- Stands between the body of a small vacuum valve and the air cylinder that opens it.
- Datum: the body's top face, 40 square; heights run upward.
- Below: a collar with a rim, 31.8 across and 2 high, lies on the body and has to be held down. A bellows of 13 bore opens through it and must breathe to the room.
- Through the middle: a stem of 7.95 with an O-ring, at 7.5 when shut and 15.5 when open. It needs guiding.
- Above: a cylinder of 32 bore stands at 16; its piston rests at 18. Air at 4 to 5.5 bar has to get under the piston from an M5 elbow at one side.
- Four M4 screws on a 31 square hold the whole stack.
- Room air, 60 a year.

Two kinds of air meet here: pressure under the piston, and the bellows' breath. The stem's O-ring parts them, so the ways are laid out above and below it.

The block is 40 square and 16 high. Below, a recess of 32 x 2 holds the collar's rim. Next comes a 13 mm bore up to 5, from which a 2 mm hole lets the bellows breathe at the side. From there a lead-in 1 high narrows to an 8 mm bore, which guides the stem over 11 mm. The O-ring runs from 7.5 to 15.5 and never leaves it.

The O-ring is 8.5 across on the stem and has to enter the guide's lower mouth as the block is lowered over it. A sharp step there would catch it by 0.25 all round and could cut it, and air would leak into the bellows. So the mouth has a smooth lead-in, from 8.8 across at 5 to 8 at 6. That ends below the O-ring of the shut valve.

The M5 port enters at a height of 10. A 2.5 mm hole leads from it up to the top, 13 off the axis. A spigot of 31.95, 1 high, centres the cylinder and still leaves 1 under the piston, so air spreads at once. An O-ring groove surrounds it.

Air can spread under the cylinder as far as the O-ring groove's outer wall, 36.9 across. At 5.5 bar it lifts the cylinder with at most 0.55 x 1069 mm² = 588 N, little for four M4 screws. Aluminium is enough outside the vacuum. Spigot and guide are milled in one clamping, so that piston and stem line up.

CAD program (OpenSCAD, mm):

```openscad
// Valve bonnet. The body's top face, from which the brief counts heights, lies at z = 34.

$fn = 96;

eps = 0.01;

CLEAR = 4.5;  // M4
AIR_PORT_D = 5;  // M5
PITCH = 0.8;
TAP_DRILL = 4.2;
GROOVE_WIDE = 1.3;  // of an O-ring's cord
GROOVE_DEEP = 0.75;
DRILL_POINT = 0.18;  // of the diameter, at 140 degrees
PILOT_PLAY = 0.05;
VALVE_W = 40;
VALVE_CORNER = 4;
VALVE_HOLES = 31;
VALVE_FACE = 34;
STEM_D = 8;
STEM_LEAD = [8.8, 1];  // diameter, height; wider than the stem's O-ring, 8.5 across
VALVE_BELLOWS_D = 13;
COLLAR_RIM = [32, 2];  // diameter, depth
BONNET_TOP = 50;
BONNET_SEAL = [33, 1.5];  // bore, cord
BREATHER_Z = 37.5;
BREATHER_D = 2;
AIR_PORT_Z = 44;
AIR_PORT_DEPTH = 6;
AIR_WAY_X = -13;
AIR_WAY_D = 2.5;
CYLINDER_BORE = 32;
PILOT_H = 1;

module boss(d, z0, z1) {
    translate([0, 0, z0]) cylinder(d = d, h = z1 - z0);
}

// A blind hole that ends in the drill's point.
module drilled(d, depth) {
    rotate_extrude()
        polygon([[0, -eps], [d / 2, -eps], [d / 2, depth], [0, depth + DRILL_POINT * d]]);
}

// A blind thread, drilled two pitches deeper.
module tap_hole(d, depth) {
    r = TAP_DRILL / 2;
    end = depth + 2 * PITCH;
    rotate_extrude()
        polygon([
            [0, -eps], [d / 2, -eps], [d / 2, depth],
            [r, depth], [r, end], [0, end + 2 * DRILL_POINT * r]
        ]);
}

module slab(w, h, r, z0, z1) {
    translate([0, 0, z0])
        linear_extrude(z1 - z0)
            offset(r = r) square([w - 2 * r, h - 2 * r], center = true);
}

// A face groove that squeezes its O-ring by a quarter.
module ring_groove(bore, cord, z) {
    depth = GROOVE_DEEP * cord;
    translate([0, 0, z - depth])
        rotate_extrude()
            translate([bore / 2, 0]) square([GROOVE_WIDE * cord, depth + eps]);
}

module bonnet() {
    difference() {
        union() {
            slab(VALVE_W, VALVE_W, VALVE_CORNER, VALVE_FACE, BONNET_TOP);
            boss(CYLINDER_BORE - PILOT_PLAY, BONNET_TOP - eps, BONNET_TOP + PILOT_H);
        }
        ring_groove(BONNET_SEAL[0], BONNET_SEAL[1], BONNET_TOP);
        boss(COLLAR_RIM[0], VALVE_FACE - eps, VALVE_FACE + COLLAR_RIM[1]);
        boss(VALVE_BELLOWS_D, VALVE_FACE - eps, BREATHER_Z + 1.5);
        boss(STEM_D, VALVE_FACE - eps, BONNET_TOP + PILOT_H + eps);

        // smooth lead-in for the stem's O-ring, which enters from below
        translate([0, 0, BREATHER_Z + 1.5 - eps])
            cylinder(d1 = STEM_LEAD[0], d2 = STEM_D, h = STEM_LEAD[1] + eps);

        // valve screws
        for (x = [-1, 1], y = [-1, 1])
            translate([x * VALVE_HOLES / 2, y * VALVE_HOLES / 2, 0])
                boss(CLEAR, VALVE_FACE - eps, BONNET_TOP + eps);

        // the bellows breathes here
        translate([0, 0, BREATHER_Z])
            rotate([0, 90, 0]) cylinder(d = BREATHER_D, h = VALVE_W);

        // air port and the way up from it
        translate([-VALVE_W / 2, 0, AIR_PORT_Z])
            rotate([0, 90, 0]) tap_hole(AIR_PORT_D, AIR_PORT_DEPTH);
        translate([AIR_WAY_X, 0, BONNET_TOP + PILOT_H])
            rotate([180, 0, 0]) drilled(AIR_WAY_D, BONNET_TOP + PILOT_H - AIR_PORT_Z);
    }
}

bonnet();
```
